Across the top of a tracked robot's frame we need a member that ties both sides together, carries the control electronics and holds a track roller at each end. One is needed.

Measure from its own centre, at the top of the rails.
- Each rail has two M6 threads, 27 mm ahead and 27 mm behind, 143 mm out.
- The rollers are bought castors turned upside down, centred 215 mm out. Their plates are 70 mm fore and aft by 40 mm, with screws at 56 x 26 mm. The roller's axis is 37 mm above the underside of its plate and should come 70 to 80 mm above the rails.
- The largest circuit board is 66 mm fore and aft by 78 mm, with screws at 56 x 68 mm, centred 17 mm to the left. The receiver's two screws are 34 mm apart fore and aft, centred 19 mm ahead and 126 mm to the left. The fuse holder's two are 38 mm apart across, centred 27 mm behind and 104 mm to the right. All boards are screwed down from above, and ties go round the whole member.

Wheels turn 70 mm behind and 62 mm ahead of the centre. The overall width limit is 600 mm. Each track presses its roller down with up to 50 N. Dry rooms only.

Everything here is screwed on from above at scattered places, which suits wood: a pilot hole replaces a thread or a nut. A planed spruce 2 x 4, laid flat, is 89 x 38 mm. Its thickness puts the roller's axis at 38 + 37 = 75 mm, in the middle of the range. Its width takes the 66 mm board and stays 17 mm or more from the wheels.

The load hardly matters. 50 N acting 72 mm outside the bolts is 3.6 N m, or 0.2 MPa.

Length is set by splitting. At 540 mm, the outermost castor screws sit 42 mm from the end grain, ten times their 4.2 mm diameter.

It is sawn, then drilled: four 6.6 mm through holes for the frame bolts, eight 2.8 mm pilots for the castors and eight 2 mm pilots for the electronics, all pilots 22 mm deep.

The model, in CadQuery:

```python
"""Crossbeam."""

import cadquery as cq

RIGHT, LEFT = -1, 1
SIDES = (RIGHT, LEFT)
CLEAR = {4: 4.5, 5: 5.5, 6: 6.6, 10: 10.5}
frame_half = 157
bolt_gauge = 14  # from a rail's outer face to its holes
flange_y = frame_half - bolt_gauge
wheel_y = 215
beam_x, beam_length, beam_width, beam_t, beam_r = 173, 540, 89, 38, 3
beam_bolt_pitch = 54
caster_pitch = (56, 26)
caster_pilot = 2.8
pilot_depth = 22
board_at = (beam_x, 17)
board_holes = (56, 68)
small_pilot = 2
receiver_at = (192, 126)
receiver_holes = 34
fuse_at = (146, -104)
fuse_ears = 38


def corners(pitch_x, pitch_y, x=0, y=0):
    return [(x + i * pitch_x / 2, y + j * pitch_y / 2) for i in (-1, 1) for j in (-1, 1)]


beam_bolts = [(beam_x + i * beam_bolt_pitch / 2, s * flange_y) for s in SIDES for i in (-1, 1)]
caster_screws = [p for s in SIDES for p in corners(*caster_pitch, beam_x, s * wheel_y)]
board_screws = corners(*board_holes, *board_at)
receiver_screws = [(receiver_at[0] + s * receiver_holes / 2, receiver_at[1]) for s in (-1, 1)]
fuse_screws = [(fuse_at[0], fuse_at[1] + s * fuse_ears / 2) for s in (-1, 1)]
beam_pilots = [(caster_pilot, caster_screws), (small_pilot, board_screws + receiver_screws + fuse_screws)]

beam = (
    cq.Workplane("XY")
    .box(beam_width, beam_length, beam_t, centered=(True, True, False))
    .edges("|Y")
    .fillet(beam_r)
    .faces(">Z")
    .workplane(origin=(0, 0, beam_t))
    .pushPoints([(x - beam_x, y) for x, y in beam_bolts])
    .hole(CLEAR[6])
)
for d, places in beam_pilots:
    beam = (
        beam.faces(">Z")
        .workplane(origin=(0, 0, beam_t))
        .pushPoints([(x - beam_x, y) for x, y in places])
        .hole(d, pilot_depth)
    )

result = beam
```
